- First gear of a small servo's reduction, on the motor shaft.
- Datum: the shaft's tip, distances measured toward the motor.
- Shaft: Ø0.8 mm, with a flat leaving 0.7 mm, 1.3 mm long and ending in a shoulder. The rotor must not take a press load.
- Mating wheel: 23 teeth, module 0.3, 25°, shift −0.82, tips Ø7.0; centre distance 4.4 mm, face from 0.5 to 1.0 mm, backlash 0.03 mm.
- The motor's boss begins at 1.4 mm; another wheel turns 0.2 mm beyond the tip.
- Speed 22,600 rpm, torque 5.4 mN m, reduction about 3.3:1.
- 15,000 a year.

Seven teeth against 23 give 3.29:1. So few teeth would be undercut at 25°, so I shift them out by 0.5 module, which also makes the root 1.65 mm across. That leaves about 0.41 mm of steel round the bore.

The tooth load is only 5.4/1.03 = 5.2 N, so I cut the pinion from quenched and tempered 42CrMo4 bar. With no hardening afterwards, the broached bore keeps its size. The bore copies the flatted shaft with 0.02 mm of play: the pinion slides on to the shoulder and is bonded, and the flat carries the torque. At 1.3 mm long it uses the whole flat, covers the 0.5 mm wheel with room for axial error, and ends 0.1 mm short of the motor's boss.

The model, in FreeCAD:

```python
"""Motor pinion."""

import math
import FreeCAD as App
import Part
from FreeCAD import Vector

# pinion, wheel, pinion_d, wheel_d, shift, centres, face, backlash
MESHES = [
    (7, 23, 2.9, 7, 0.5, 4.4, 0.5, 0.03),
    (8, 25, 3.2, 7.7, 0.55, 4.9, 0.5, 0.02),
    (8, 25, 3.32, 7.57, 0.8, 4.9, 0.8, 0.02),
    (8, 25, 3.2, 7.7, 0.55, 4.9, 1.9, 0.012),
    (10, 27, 3.9, 8.65, 0.65, 5.7, 3.4, 0.012),
]
MODULE, PRESSURE_ANGLE = 0.3, 25
ROOT_FILLET = 0.25 * MODULE
MOTOR_SHAFT_D = 0.8
MOTOR_SHAFT_FLAT = 0.7
MOTOR_PINION_L, MOTOR_PINION_BOND = 1.3, 0.02  # it slides over the flat as far as its shoulder, and is bonded


def polar(radius, degrees):
    return Vector(radius * math.cos(math.radians(degrees)), radius * math.sin(math.radians(degrees)), 0)


def involute(angle):
    return math.tan(angle) - angle


def pinion_teeth(k):
    """The pinion of compound gear k; 0 is the motor's."""
    pinion, _, pinion_d, _, shift, _, _, backlash = MESHES[k]
    return pinion, shift, pinion_d, backlash / 2


def root_radius(count, shift):
    return MODULE * (count / 2 + shift - 1.25)


def tooth_flank(count, shift, tip_d, thinned):
    """Radius and half tooth angle at five points of an involute, from the root fillet or the base circle to the tip."""
    alpha = math.radians(PRESSURE_ANGLE)
    pitch = MODULE * count / 2
    base = pitch * math.cos(alpha)
    half = (MODULE * (math.pi / 2 + 2 * shift * math.tan(alpha)) - thinned) / (2 * pitch) + involute(alpha)
    first, last = (math.acos(min(base / r, 1)) for r in (root_radius(count, shift) + ROOT_FILLET, tip_d / 2))
    return [(base / math.cos(angle), math.degrees(half - involute(angle))) for angle in (first + (last - first) * k / 4 for k in range(5))]


def gear_outline(count, shift, tip_d, thinned):
    """Spur teeth, with one tooth on +x."""
    flank, root, step = tooth_flank(count, shift, tip_d, thinned), root_radius(count, shift), 360 / count
    (start, thick), (tip, land) = flank[0], flank[-1]
    foot = start if start < root + 2 * ROOT_FILLET else root + ROOT_FILLET
    curves = []
    for at in (k * step for k in range(count)):
        rising = [polar(r, at - a) for r, a in flank]
        falling = [polar(r, at + a) for r, a in reversed(flank)]
        if foot < start:
            curves.append(Part.LineSegment(polar(foot, at - thick), rising[0]))
        curves.append(Part.Arc(*rising[:3]))
        curves.append(Part.Arc(*rising[2:]))
        curves.append(Part.Arc(polar(tip, at - land), polar(tip, at), polar(tip, at + land)))
        curves.append(Part.Arc(*falling[:3]))
        curves.append(Part.Arc(*falling[2:]))
        if foot < start:
            curves.append(Part.LineSegment(falling[-1], polar(foot, at + thick)))
        curves.append(Part.Arc(polar(foot, at + thick), polar(root, at + step / 2), polar(foot, at + step - thick)))
    return Part.Face(Part.Wire([curve.toShape() for curve in curves]))


def flatted(diameter, across):
    """A round with one flat, toward +y."""
    radius = diameter / 2
    y = across - radius
    x = math.sqrt(radius**2 - y**2)
    left, right = Vector(-x, y, 0), Vector(x, y, 0)
    arc = Part.Arc(left, Vector(0, -radius, 0), right).toShape()
    flat = Part.LineSegment(right, left).toShape()
    return Part.Face(Part.Wire([arc, flat]))


teeth, bore = gear_outline(*pinion_teeth(0)), flatted(MOTOR_SHAFT_D + MOTOR_PINION_BOND, MOTOR_SHAFT_FLAT + MOTOR_PINION_BOND)
length = Vector(0, 0, MOTOR_PINION_L)
pinion = teeth.extrude(length).cut(bore.extrude(length))

result = pinion
Part.show(result)
```
